When a robot's tool shaft overruns upward, a collar on it must be caught by a urethane ring, without touching the spline nut that turns just above. This part passes the blow from collar to ring.

Datum: the lower end of the nut, on the shaft's axis, heights upward.

- Nut: 32 mm across, turning, from 0 upward.
- Urethane ring: 36 mm inside, 48 mm outside, round the nut, standing from 0 upward.
- Collar: 32 mm across, on a 20 mm shaft. It should make contact at −8.
- Housing bore: 52 mm down to +5, which leaves the ring room to bulge, 48.4 mm down to −2, 40 mm down to −8.5, then 33 mm.
- Blow: 27 J, up to 13 kN, while the ring gives 5 mm.
- At rest the part must stay in place by itself and touch nothing that turns.

The collar pushes inside the ring's diameter and the ring stands outside it, so the part has to be a cup with a brim.

Its floor is 2 mm thick and lies from −8 to −6. The nut thus has 6 mm of air below it, and the ring needs only 5. The 33.5 mm inside clears the nut's 32 mm as the cup rises round it. The 48 mm brim carries the ring and rests on the housing's step at −2, which holds the cup without a fastener. A 25 mm hole keeps the floor off the shaft.

The collar's edge lies 0.75 mm from the cup's wall, so the force passes almost straight into it. Shear through the floor is 13,000 / (π × 32 × 2) = 65 MPa. The 2 mm brim bends harder, to about 240 MPa, which C45 bears.

All surfaces are round, so it is turned, then blackened.

The part in CadQuery (millimetres):

```python
"""Stop cup."""

import cadquery as cq

LEAD_IN = 0.5


class CUP:
    bore = 25
    inside = 33.5
    od = 39.6
    flange = 48
    wall = 2
    give = 6


def half_section(*points):
    """Sketch to revolve about z, from (diameter, z) corners."""
    return cq.Workplane("XZ").polyline([(d / 2, z) for d, z in points]).close()


def cup_section():
    """Outside of the stop cup from the bottom up, and its bore from the top down; z = 0 is the face that the collar meets."""
    c, top = CUP, CUP.wall + CUP.give
    outside = [(c.od - 2 * LEAD_IN, 0), (c.od, LEAD_IN), (c.od, top - c.wall), (c.flange, top - c.wall), (c.flange, top)]
    bore = [(c.inside + 0.6, top), (c.inside, top - 0.3), (c.inside, c.wall), (c.bore, c.wall), (c.bore, 0)]
    return outside, bore


outside, bore = cup_section()
result = half_section(*outside, *bore).revolve(360, (0, 0, 0), (0, 1, 0))
```
